Two cable bundles, 24 and 22 mm across, rise through the middle of a robot's turning base joint. Design the standing pipe that keeps them out of the grease. Heights are from the base's top face.

Below that face a 70 H7 bore goes right through the base's top, which is 30 mm thick there. Round it are four M5 threads on an 86 mm circle, at 45° to the axes. Above it the reducer leaves a recess 104 mm across and 13 mm high, then a standing 70.4 mm bore with an O-ring 32 mm up, then a turning gear with a 73 mm bore. A lip seal for a 70 mm shaft, fixed in the turning housing, rubs on the pipe from 147 to 157 mm up at up to 27 rpm. The housing comes down over the pipe with the seal already in it. The cables bend away about 190 mm up, and a protective bush goes in each end. We make 1,200 robots a year.

The seal and both bores fix the outside at 70 mm; I turn it to 69.96 mm. A 62 mm bore leaves a 4 mm wall and takes the bundles side by side, 46 mm, with room for the end bushes.

A flange 100 mm across and 6 mm thick sits on the base's face. M5 heads add 5 mm, which makes 11 of the 13 mm in the recess. Below the flange, 30 mm of pipe centres it in the base. Above it the pipe goes on for 166 mm, so its end stands 172 mm up, 15 mm past the seal and short of the cables' bend.

The top edge has a 30° ramp that takes 2 mm off the radius, so the seal's lip climbs on without being cut.

The material is C45, turned from hollow bar. It can be hardened where the lip rubs, and that band is then ground. The rest is blackened.

The part in CadQuery (millimetres):

```python
"""J1 cable pipe. z = 0 is its lower end, 30 mm below the base's top face."""

import math
import cadquery as cq

LEAD_IN = 0.5
RAMP = 30  # a lead-in for a lip or an O-ring slopes so many degrees

PIPE_D, BORE_D, LENGTH = 69.96, 62, 202
FLANGE_D, FLANGE_LEVEL, FLANGE_HEIGHT = 100, 30, 6
LIP_LEAD_IN = 2
SCREW_D, SCREW_CIRCLE = 5.5, 86

pipe_r, bore_r, flange_r = PIPE_D / 2, BORE_D / 2, FLANGE_D / 2
flange_top = FLANGE_LEVEL + FLANGE_HEIGHT
ramp_length = LIP_LEAD_IN / math.tan(math.radians(RAMP))

# (radius, z) along the outside, then back down the bore
half_section = [
    (pipe_r - LEAD_IN, 0),
    (pipe_r, LEAD_IN),
    (pipe_r, FLANGE_LEVEL),
    (flange_r - LEAD_IN, FLANGE_LEVEL),
    (flange_r, FLANGE_LEVEL + LEAD_IN),
    (flange_r, flange_top - LEAD_IN),
    (flange_r - LEAD_IN, flange_top),
    (pipe_r, flange_top),
    (pipe_r, LENGTH - ramp_length),
    (pipe_r - LIP_LEAD_IN, LENGTH),
    (bore_r + LEAD_IN, LENGTH),
    (bore_r, LENGTH - LEAD_IN),
    (bore_r, LEAD_IN),
    (bore_r + LEAD_IN, 0),
]

piece = (
    cq.Workplane("XZ")
    .polyline(half_section)
    .close()
    .revolve(360, (0, 0, 0), (0, 1, 0))
)

screw_holes = (
    cq.Workplane("XY", origin=(0, 0, FLANGE_LEVEL - 0.5))
    .polarArray(SCREW_CIRCLE / 2, 45, 360, 4)
    .circle(SCREW_D / 2)
    .extrude(FLANGE_HEIGHT + 1)
)

result = piece.cut(screw_holes)
```
